This piece closes one end of a vacuum valve's body. It carries a pipe port and gives the moving poppet something to seal on. Measure along the body's axis from the point where the two port axes cross.

- Body tube: 57 mm outside, 53 mm bore, ending at 18 mm. The joint must be vacuum tight.
- Pipe: KF25 to ISO 2861, face at 50 mm; 40 mm outside, rim 3 mm, back 15°, hub 28 mm, recess 26.2 x 2.5 mm.
- Poppet: its flat face, 32 mm across, stops at 16 mm. Its rubber ring is 23.6 mm inside with a 2.65 mm cord. It presses with up to 1.2 kN.
- Gas way: at least 21 mm clear.

The inside sees 1e-8 mbar and clean dry gas, with bakes at 120 °C. The tube's other end stays open until the body is finished. We need 2,000 a year.

Port, floor and seat share one axis, so I turn them as one piece in 304, which welds to the tube and suits vacuum.

The floor is a 57 mm disc, 3 mm thick, butt-welded to the tube's end. A step 52.9 mm across and 0.8 mm high centres it in the 53 mm bore and melts into the weld.

Welding would pull a finished seat out of flat. The seat is therefore a separate land, 36 mm across and 2 mm above the floor, whose edge is 8.5 mm from the tube's bore. A tool through the open end skims only this land after welding. It reaches 2 mm beyond the poppet's flat all round.

The bore is 22 mm. That clears the gas way, stays inside the rubber ring's 23.6 mm, and leaves a 1.5 mm wall in the 25 mm neck. The neck thickens to the 28 mm hub behind the KF rim. Electropolishing follows the skim.

The model, in OpenSCAD:

```openscad
// Seat port.

$fn = 96;

KF_D = 40;
KF_RIM = 3;
KF_TAPER = 15;
KF_RECESS = 26.2;
KF_DEEP = 2.5;
LEG = 50;
HUB_D = 28;
HUB_L = 14;
NECK_D = 25;
PORT_BORE = 22;
EDGE = 0.3;
WELD_GAP = 0.1;
BODY_D = 57;
BODY_END = 21;
BODY_R = 2;
BODY_BORE = 53;
FLOOR_T = 3;
FLOOR_STEP = 0.8;
SEAT_D = 36;
SEAT_H = 2;
KF_BACK = KF_RIM + (KF_D - HUB_D) / 2 * tan(KF_TAPER);
X_FLOOR = BODY_END - FLOOR_T;

// KF25 flange on its hub, facing +z one leg from the origin: outer profile, from the hub up.
kf_flange = [
    [HUB_D / 2, LEG - HUB_L],
    [HUB_D / 2, LEG - KF_BACK],
    [KF_D / 2, LEG - KF_RIM],
    [KF_D / 2, LEG - EDGE],
    [KF_D / 2 - EDGE, LEG],
    [KF_RECESS / 2, LEG],
    [KF_RECESS / 2, LEG - KF_DEEP]
];

// Rounded rim of the body.
body_rim = [
    for (i = [0 : 24])
        let (a = i * 90 / 24)
        [BODY_D / 2 - BODY_R + BODY_R * cos(a), BODY_END - BODY_R + BODY_R * sin(a)]
];

module port() {
    rotate_extrude()
        polygon(concat(
            [
                [PORT_BORE / 2, X_FLOOR - SEAT_H],
                [SEAT_D / 2, X_FLOOR - SEAT_H],
                [SEAT_D / 2, X_FLOOR - FLOOR_STEP],
                // centres the tube and melts into the weld
                [(BODY_BORE - WELD_GAP) / 2, X_FLOOR - FLOOR_STEP],
                [(BODY_BORE - WELD_GAP) / 2, X_FLOOR],
                [BODY_D / 2, X_FLOOR]
            ],
            body_rim,
            [
                [NECK_D / 2, BODY_END],
                [NECK_D / 2, LEG - HUB_L]
            ],
            kf_flange,
            [[PORT_BORE / 2, LEG - KF_DEEP]]
        ));
}

port();
```
